The palm of a robot hand senses touch by the air pressure under a soft pad, which must close that air in and take up to 147 N from a grasped handle. It sits on a flat panel whose groove, 1.25 mm wide, 1.2 mm deep, edged by beads 0.6 mm high and undercut outward by about 0.8 mm from 0.3 mm down, runs with its outer wall 0.125 mm inside the outline through the corners (−50, 129.5), (44, 129.5), (42, 97), (30, 65), (−1.5, 65), (−1.5, 110.5) and (−50, 110.5) in mm, x to the left and y up as one faces the panel, with radii of 9, 8, 70, 8, 6, 12 and 9. A sensor with its guard stands 2.1 mm off the panel near (14, 97), and mustn't be touched by a light press; the hand works indoors, and 100 pads are made a year.

Air has to be squeezed before anything hard is met, so the pad is a hollow cap: 6 mm high with a 1.5 mm wall. That leaves 4.5 mm of air, and 2.4 mm of travel over the sensor's guard. Spread over some 3,500 mm², the full 147 N would be only about 42 kPa, but a handle bears on just a part of that. Along the upper arm, 94 by 19 mm, it brings at least 80 kPa: the air there yields into the rest of the pad, and the roof lands on the panel, where 1.5 mm of solid silicone bears several times as much.

The seal is the wall itself. It runs on 1 mm into the groove, which squeezes it from 1.5 to 1.25 mm, or by 17%. A barb at its foot reaches 0.5 mm outward under the groove's edge and holds the pad while its sealant cures.

The outer edge is rounded by 5 mm and the inside by 3.5, so the wall keeps its thickness round the bend and folds without a sharp crease.

Silicone is soft enough to pass a light touch on as pressure. It is pressed in a two-part mould; the barb lies at the open rim, where the mould parts, so it leaves the mould freely.

The model, in CadQuery:

```python
"""Palm pad. The panel's face is z = 0 and Z points into the panel, so the pad rises toward -Z."""

import cadquery as cq

PALM_PAD = (((-50, 129.5), 9), ((44, 129.5), 8), ((42, 97), 70), ((30, 65), 8), ((-1.5, 65), 6), ((-1.5, 110.5), 12), ((-50, 110.5), 9))  # corner, radius
PALM_PAD_H = 6
PALM_PAD_WALL = 1.5
PALM_RIM = 1
PALM_BARB, PALM_BARB_H = 0.5, 0.7          # the rim's foot hooks under the groove's outer wall


def outline(corners, z):
    """A polygon at height z; each corner is given as ((x, y), radius) and is rounded."""
    corners = [(cq.Vector(x, y, z), radius) for (x, y), radius in reversed(corners)]
    wire = cq.Wire.makePolygon([at for at, _ in corners], close=True)
    for at, radius in corners:
        corner = min(wire.Vertices(), key=lambda v: (v.Center() - at).Length)
        wire = wire.fillet2D(radius, [corner])
    return wire


def palm_pad_plan(inset=0):
    plan = outline(PALM_PAD, PALM_RIM)
    if inset:
        plan = plan.offset2D(-inset)[0]
    return cq.Workplane("XY").add(plan).toPending()


def palm_pad_form(inset=0):
    return (
        palm_pad_plan(inset)
        .extrude(inset - PALM_PAD_H - PALM_RIM)
        .faces("<Z")
        .edges()
        .fillet(5 - inset)
    )


def make_palm_pad():
    """Its rim is bedded in RTV silicone, on a primer."""
    return (
        palm_pad_form()
        .union(palm_pad_plan(-PALM_BARB).extrude(-PALM_BARB_H))
        .cut(palm_pad_form(PALM_PAD_WALL))
    )


result = make_palm_pad()
```
